- The inner length of one half of a boom's spray pipe. It carries water at up to 4 bar and feeds two nozzles.
- Datum: the boom's middle. Distances run outwards.
- Inner end: a stainless socket, 25.1 mm bore, with its mouth at 42 mm and its floor at 6 mm. The joint is permanent.
- Outer end: a compression tee for 25 mm tube, with its inner stop at 714 mm.
- Nozzle saddles for 25 mm pipe clamp on at 175 and 525 mm; each has a 6.8 mm spigot that enters from below.
- A post holds the pipe at 345 mm.
- Beyond the tee, wire stays carry the pipe's weight at 2,190 and 3,850 mm, two at each. They come from eyes by the post, 1,011 mm above the pipe: one 229 mm to one side of it, the other 331 mm to the other side.
- Outside the tee the pipe runs on to 4,420 mm. A cart may catch it anywhere with up to 80 N, level and square to the pipe.
- Fertiliser in the water. 240 a year.

The fittings fix 25 mm outside, so wall, material and length are left. I drew it in 304 tube: it stands fertiliser and welds to the stainless socket. A plastic pipe could not be welded there, and would be far softer.

Pressure needs almost no wall: 0.4 × 11 / 1.5 is 3 MPa. The 1.5 mm is for bending. Even so, the pipe alone bends at the post from about 210 × 614 / 4,075 = 32 N at the far tip. The stays carry the weight outside the post, about 65 N of pipe, water and nozzles, but they lean sideways by only 229 to 331 in 1,011. At the tip that adds 65 / 2 × 0.23 to 0.33, or 7 to 11 N. So a cart there bends the pipe from about 40 N, half of the 80 N it may meet. Even a 3 mm wall of 304 within 25 mm would bend below 70 N and not close that gap, so the pipe as drawn misses this need. It and the pipe outside the tee must become 25 × 2 mm duplex tube, 1.4462, which also stands fertiliser and welds to the socket: 450 × 770 / 4,075 is 85 N, before the stays help. The tee must then be one made for duplex tube, and hold 80 × 3.69 = 295 N m in a tip snag; that is still to be settled with its maker.

The length is 707 mm: from 1 mm off the socket's floor, so that the weld can shrink, to the tee's stop. Two 7 mm holes go through the lower wall only, 168 and 518 mm from the inner end. The tube is sawn and drilled.

CAD program (CadQuery, mm):

```python
"""Inner pipe. x runs outwards from its inner end, which lies 7 mm from the boom's middle; z is up."""

import cadquery as cq

PIPE_D = 25
PIPE_T = 1.5
SPIGOT_HOLE = 7
NOZZLE_PITCH = 350
NOZZLE_COUNT = 26
NOZZLES = [(k - (NOZZLE_COUNT - 1) / 2) * NOZZLE_PITCH for k in range(NOZZLE_COUNT)]
INLET_X = 730
TEE_STOP = 16
COUPLING_WEB = 12
SOCKET_GAP = 1  # a pipe that is welded stands off the floor of its socket
INNER_PIPE = (COUPLING_WEB / 2 + SOCKET_GAP, INLET_X - TEE_STOP)


def spigots(start, end):
    return [x - start for x in NOZZLES if start < x < end]


def spray_pipe(start, end):
    pipe = (
        cq.Workplane("YZ")
        .circle(PIPE_D / 2)
        .circle(PIPE_D / 2 - PIPE_T)
        .extrude(end - start)
    )
    holes = (
        cq.Workplane("XY")
        .pushPoints([(x, 0) for x in spigots(start, end)])
        .circle(SPIGOT_HOLE / 2)
        .extrude(-PIPE_D)
    )
    return pipe.cut(holes)


result = spray_pipe(*INNER_PIPE)
```
